- Holds a belt-drive stepper motor beside the wall of a positioner's housing.
- Datum: the point where the motor's axis meets its mounting face. A runs back along the motor, B sideways to the bosses, H up.
- Motor: 56.4 mm square, 76 long, 1.05 kg; pilot 38.1 mm; holes on a 47.14 mm square for M5 screws from behind.
- Three bosses with faces at B = 30.7, at A, H = (62, -36.6), (62, 46.4) and (9, 46.4).
- A hollow M10 x 1 jack screw stands on each boss with an M4 bolt through it. The jacks hold the bracket 2.5 mm off the bosses, and shift it 2.5 mm each way along B.
- The belt pulls with 63 N, toward -B and 23 degrees upward, so it draws the foot toward the bosses.
- Needed: 2,000 a year.

The motor's face and the bosses stand square to each other, so the bracket is an L of 3 mm S235 with one bend, zinc plated.

The leg covers the motor's face, 61 mm high, with a 38.4 mm pilot hole and four 6.4 mm holes for clinched M5 nuts. The foot runs back beside the motor, its inner face at B = 33.2. That leaves 5 mm to the motor's side, and the bend's inner radius of 3 mm clears the motor's edge.

The foot spreads to all three bosses, with 8.5 mm from each hole's centre to the nearest edges. Its 10 mm holes take the jack screws. Moving 2.5 mm along B changes the belt's centres by 2.5 x cos 23° = 2.3 mm, and three points can also square the motor to the belt. A 36 x 44 mm window is cut in the foot.

The pilot hole, nut holes and jack threads are made after bending, so the bend's error does not move them.

The part in build123d (millimetres):

```python
"""Tilt motor bracket, drawn in the positioner's axes.

The brief's datum lies at X = 18, Y = -14.3, Z = 203.6; A runs along +X, B along -Y and H along +Z.
"""

import math
from build123d import *

TILT_X, TILT_Z = 50, 277
SEAM = 45
BRACKET_SCREWS = [(80, 167), (80, 250), (27, 250)]
CENTRES = 47
WHEEL_ENDS = (-9, 7)
BELT_PITCH = 3
MOTOR_TEETH = 20
PAN_BELT, TILT_BELT = (24, 59, 99.6), (48, 80, -113)
MOTOR_FACE = 32
BRACKET_T = 3
MOTOR_PITCH = 47.14
MOTOR_PILOT = 38.1
JACK_D = 10
JACK_GAP = 2.5
JACK_EDGE = 8.5
CONE_W = 17
CONE_Z = 104.5
CUP_GAP = 8
CUP_Z = (CONE_Z + CONE_W, CONE_Z + CONE_W + CUP_GAP)
PAN_WHEEL = CUP_Z[1] + CONE_W - WHEEL_ENDS[0]
TILT_FACE = 39
TILT_WHEEL = TILT_FACE - WHEEL_ENDS[0]
CLINCH_HOLE = 6.4


def side(y):
    """The upright plane at y, seen from -Y: its x runs along X, its y along Z."""
    return Plane.XZ.offset(-y)


def polar(r, angle):
    return r * math.cos(math.radians(angle)), r * math.sin(math.radians(angle))


def rounded(corners):
    """A face through corners (x, y, radius)."""
    with BuildSketch() as sketch:
        Polygon(*[c[:2] for c in corners], align=None)
        for x, y, r in corners:
            if r:
                fillet(sketch.vertices().sort_by_distance((x, y, 0))[0], r)
    return sketch.sketch.face()


def belt_centres(belt):
    """The distance between the pulleys of that belt."""
    free = (belt[1] - (belt[0] + MOTOR_TEETH) / 2) * BELT_PITCH / 4
    return free + math.sqrt(free ** 2 - ((belt[0] - MOTOR_TEETH) * BELT_PITCH / math.pi) ** 2 / 8)


PAN_UNIT = Location((0, 0, PAN_WHEEL))
TILT_UNIT = Plane((TILT_X, TILT_WHEEL, TILT_Z), x_dir=(0, 0, 1), z_dir=(0, 1, 0)).location
ON_WORM = Location((-CENTRES, 0, 0), (90, 0, 0))
PAN_MOTOR, TILT_MOTOR = [(unit * ON_WORM * Pos(*polar(belt_centres(belt), belt[2]), MOTOR_FACE)).position for unit, belt in ((PAN_UNIT, PAN_BELT), (TILT_UNIT, TILT_BELT))]
MOTOR_SCREWS = [(x * MOTOR_PITCH / 2, y * MOTOR_PITCH / 2) for x in (-1, 1) for y in (-1, 1)]


def pierced(outline, *holes):
    """An outline less groups of holes: (points, diameter) or (points, diameter, travel of a slot along y)."""
    with BuildSketch() as sketch:
        add(outline)
        for points, d, *travel in holes:
            with Locations(points):
                if travel:
                    SlotCenterToCenter(travel[0], d, rotation=90, mode=Mode.SUBTRACT)
                else:
                    Circle(d / 2, mode=Mode.SUBTRACT)
    return sketch.sketch


TILT_MOTOR_SCREWS = [(TILT_MOTOR.Y + y, TILT_MOTOR.Z + z) for y, z in MOTOR_SCREWS]
BRACKET_HALF = 30.5
BRACKET_Z = (TILT_MOTOR.Z - BRACKET_HALF, TILT_MOTOR.Z + BRACKET_HALF)
BRACKET_HEEL = TILT_MOTOR.X + BRACKET_T
BRACKET_Y = -SEAM - JACK_GAP  # inner face of its foot


def bracket_foot():
    (low, high), x, e = BRACKET_Z, BRACKET_HEEL, JACK_EDGE
    (front, bottom), (_, top), (rear, _) = BRACKET_SCREWS
    with BuildSketch() as foot:
        add(rounded([(x, low, 0), (front - 22, low, 6), (front - 7, bottom - e, 6), (front + e, bottom - e, 8), (front + e, top + e, 8), (rear - e, top + e, 8),
                     (rear - e, high + 4, 1.5), (x + 1, high + 4, 1.8), (x + 1, high, 0), (x, high, 0)]))
        with Locations((55, 210)):
            RectangleRounded(36, 44, 8, mode=Mode.SUBTRACT)
    return foot.sketch


def bracket_leg():
    (low, high), root, tip = BRACKET_Z, BRACKET_Y + BRACKET_T, TILT_MOTOR.Y + BRACKET_HALF
    return pierced(rounded([(root, low, 0), (tip, low, 3), (tip, high, 3), (root, high, 0)]), ([(TILT_MOTOR.Y, TILT_MOTOR.Z)], MOTOR_PILOT + 0.3))


def elbow(centre, t, quarter, heights):
    """A bend of radius t about an upright line at centre, in that quarter of the plan."""
    with BuildPart() as bend:
        with BuildSketch(Plane.XY.offset(heights[0])):
            with Locations(centre):
                Circle(2 * t)
                Circle(t, mode=Mode.SUBTRACT)
                Rectangle(2 * t, 2 * t, align=quarter, mode=Mode.INTERSECT)
        extrude(amount=heights[1] - heights[0])
    return bend.part


with BuildPart() as bracket:
    extrude(side(BRACKET_Y) * pierced(bracket_foot(), (BRACKET_SCREWS, JACK_D)), amount=BRACKET_T, dir=(0, -1, 0))
    add(elbow((BRACKET_HEEL, BRACKET_Y + BRACKET_T), BRACKET_T, Align.MAX, BRACKET_Z))
    extrude(Plane.YZ.offset(TILT_MOTOR.X) * pierced(bracket_leg(), (TILT_MOTOR_SCREWS, CLINCH_HOLE)), amount=BRACKET_T, dir=(-1, 0, 0))

result = bracket.part
```
